The carriage joins a ball nut, two guide blocks and the user's fixture in a vacuum stage. Origin: middle of the blocks' tops; X along travel.
- Blocks: each 44 x 40, centres X±22, M3 threads 3.5 deep on 15 x 28; located by their +Y sides.
- Nut: axis 13.5 up, on a 12 mm screw that runs right through the carriage; body 22 x 22; flange 37, flats 26 high, 9 thick, seated at X35; M3 on a 28 circle at 0, 45, 135, 180, 225, 315°.
- Fixture on top: M4 at X±22, X±35, Y±25; 4 mm dowels at (0,±25).
- Switch striker: M3 at X±5, 19.5 up, on a face at Y−18.
- Screws for the blocks, nut and striker: vented, so that blind threads trap no air.
- Fixed switches stand outside Y−22.9, and outside Y−18.9 from 3 up.
- Home stop: a plate spanning 1–26 up, Y±19, met at X−44.
- Loads: 5 kg; 400 N along X on top; 850 N at the stop.
- Height limit 40. 200 yearly.

The neighbours leave a narrow body between a wide top and a wide foot. I mill it in one piece from 420 stainless, with the block seat, datum lip and nut face cut in one set-up so that the screw runs parallel to the rail.

The table is 88 x 60 x 8 mm, thick enough for eight M4 threads. Below it a waist 36 wide passes the switches and stops at X35, so the nut's flange fits under the table with 0.5 mm to spare above and below. The nut's seat is 22.4 for a 22 body; the nut finds its own centre before its screws are tightened.

Eight long screws go down through the waist into the blocks. The two side threads for the nut run into their holes, as there is no room for blind ones. The foot, 2 mm thick, reaches X−44 and meets the home stop. Its +Y lip bears on the blocks; the other side has 0.5 mm of play.

The model, in build123d:

```python
"""Carriage."""

from math import cos, radians, sin, tan
from build123d import *

PITCH = {2: 0.4, 2.5: 0.45, 3: 0.5, 4: 0.7, 5: 0.8}
CLEAR = {2.5: 2.9, 3: 3.4, 4: 4.5, 5: 5.5}
DRILL_POINT = 140
EDGE = 0.3  # chamfer round the table's top, and at the mouths of the nut's seat and the load holes
LEAD_IN = 0.5  # lead_in's default size; each call here gives EDGE instead
WIDTH = 60
BASE_T = 10
AXIS_H = 27.5  # screw above the face that the rail lies on
AXIS_Z = BASE_T + AXIS_H
RAIL_Z = BASE_T
BLOCK_W = 40
BLOCK_L = 44
GUIDE_H = 14
BLOCK_HOLES = (15, 28)
BLOCK_Z = RAIL_Z + GUIDE_H
M3_CBORE = 6
NUT_D = 22
NUT_CIRCLE, NUT_ANGLES, NUT_SIDE_ANGLES = 28, (45, 135, 225, 315), (0, 180)
TABLE_L, TABLE_T, CARRIAGE_H = 88, 8, 35
WAIST_X, WAIST_W, WAIST_R = (-38, 35), 36, 0.8
FOOT_W, FOOT_H, LIP_H = 44, 2, 1.5
LIP_PLAY = 0.5  # on the side away from the datum
LOAD_X, LOAD_Y, LOAD_DOWEL = (-35, -22, 22, 35), 25, 4
NUT_Z = AXIS_Z - BLOCK_Z
NUT_SEAT_D, NUT_SEAT_L, SCREW_WAY_D = NUT_D + 0.4, 23.5, 14  # the nut centres itself on the screw before it is tightened
BLOCK_CBORE_DEPTH = 8
STRIKER_Z = 19.5
STRIKER_HOLES = 10
CARRIAGE_THREAD = 8
BLOCK_CENTRES = (-BLOCK_L / 2, BLOCK_L / 2)
LOAD_POINTS = [(x, s * LOAD_Y) for s in (-1, 1) for x in LOAD_X]
LOAD_DOWEL_POINTS = [(0, s * LOAD_Y) for s in (-1, 1)]


def corners(a, b):
    return [(i * a / 2, j * b / 2) for i, j in ((-1, -1), (1, -1), (1, 1), (-1, 1))]


def on_circle(diameter, angles):
    return [(diameter / 2 * cos(radians(a)), diameter / 2 * sin(radians(a))) for a in angles]


BLOCK_POINTS = [(c + x, y) for c in BLOCK_CENTRES for x, y in corners(*BLOCK_HOLES)]
NUT_POINTS, NUT_SIDE_POINTS = on_circle(NUT_CIRCLE, NUT_ANGLES), on_circle(NUT_CIRCLE, NUT_SIDE_ANGLES)
STRIKER_POINTS = [(s * STRIKER_HOLES / 2, 0) for s in (-1, 1)]
UP = (Align.CENTER, Align.CENTER, Align.MIN)
DOWN = (Align.CENTER, Align.CENTER, Align.MAX)


def facing_far(x, z=AXIS_Z, y=0):
    """A face across the screw that looks toward +X."""
    return Plane((x, y, z), x_dir=(0, 1, 0), z_dir=(1, 0, 0))


def facing_front(x, y, z):
    """A face that looks toward the switches' side."""
    return Plane((x, y, z), x_dir=(1, 0, 0), z_dir=(0, -1, 0))


def lead_in(d, size=LEAD_IN):
    """The cone that chamfers the mouth of a hole of diameter d."""
    return Solid.make_cone(d / 2 - size, d / 2 + size, 2 * size, Plane.XY.offset(-2 * size))


def pilot_depth(size, thread):
    """A blind tapped hole is drilled three pitches past its thread."""
    return thread + 3 * PITCH[size]


def blind_hole(d, depth, drill, drill_depth):
    """A tapped or reamed hole, and below it the end of the hole that was drilled first."""
    r = drill / 2
    outline = [(0, 0), (d / 2, 0), (d / 2, -depth), (r, -depth), (r, -drill_depth), (0, -drill_depth - r / tan(radians(DRILL_POINT / 2)))]
    return Solid.revolve(Face(Wire.make_polygon([(x, 0, z) for x, z in outline])), 360, Axis.Z)


def blind_thread(size, thread):
    return blind_hole(size, thread, size - PITCH[size], pilot_depth(size, thread))


under_table = CARRIAGE_H - TABLE_T
with BuildPart() as carriage:
    with BuildSketch(Plane.XY.offset(under_table)):
        Rectangle(TABLE_L, WIDTH)
    extrude(amount=TABLE_T)
    chamfer(carriage.edges().group_by(Axis.Z)[-1], EDGE)
    # Foot and waist; the nut's flange lies under the table's far end
    with BuildSketch(Plane.XY.offset(-LIP_H)):
        with Locations((-TABLE_L / 2, 0)):
            Rectangle(TABLE_L / 2 + WAIST_X[1], FOOT_W, align=(Align.MIN, Align.CENTER))
    extrude(amount=under_table + LIP_H)
    with Locations(*[(0, s * (WAIST_W + WIDTH) / 2, FOOT_H) for s in (-1, 1)]):
        Box(TABLE_L, WIDTH, under_table - FOOT_H, align=UP, mode=Mode.SUBTRACT)
    with BuildSketch(Plane.XZ):
        with Locations((WAIST_X[0], FOOT_H)):
            RectangleRounded(TABLE_L, under_table - FOOT_H, WAIST_R, align=(Align.MAX, Align.MIN))
    extrude(amount=WIDTH / 2, both=True, mode=Mode.SUBTRACT)
    # Seat of the two blocks; the +Y lip is their datum, on the side of the rail's
    with Locations((0, -LIP_PLAY / 2, 0)):
        Box(TABLE_L, BLOCK_W + LIP_PLAY, LIP_H, align=DOWN, mode=Mode.SUBTRACT)
    with Locations((0, 0, CARRIAGE_H)):
        with Locations(*BLOCK_POINTS):
            CounterBoreHole(CLEAR[3] / 2, M3_CBORE / 2, BLOCK_CBORE_DEPTH)
        # Load face: eight M4 and two reamed dowel holes
        with Locations(*LOAD_POINTS):
            Cylinder(4 / 2, TABLE_T, align=DOWN, mode=Mode.SUBTRACT)
        with Locations(*LOAD_DOWEL_POINTS):
            Cylinder(LOAD_DOWEL / 2, TABLE_T, align=DOWN, mode=Mode.SUBTRACT)
        with Locations(*LOAD_POINTS, *LOAD_DOWEL_POINTS):
            add(lead_in(LOAD_DOWEL, EDGE), mode=Mode.SUBTRACT)
    # Nut seat; the two side threads open into the block screws' holes
    with Locations(facing_far(WAIST_X[1], NUT_Z)):
        Cylinder(NUT_SEAT_D / 2, NUT_SEAT_L, align=DOWN, mode=Mode.SUBTRACT)
        Cylinder(SCREW_WAY_D / 2, TABLE_L, align=DOWN, mode=Mode.SUBTRACT)
        add(lead_in(NUT_SEAT_D, EDGE), mode=Mode.SUBTRACT)
        with Locations(*NUT_POINTS):
            add(blind_thread(3, CARRIAGE_THREAD), mode=Mode.SUBTRACT)
        with Locations(*NUT_SIDE_POINTS):
            Cylinder(3 / 2, WAIST_X[1] - max(BLOCK_POINTS)[0], align=DOWN, mode=Mode.SUBTRACT)
    with Locations(facing_front(0, -WAIST_W / 2, STRIKER_Z)):
        with Locations(*STRIKER_POINTS):
            add(blind_thread(3, CARRIAGE_THREAD), mode=Mode.SUBTRACT)

result = carriage.part
```
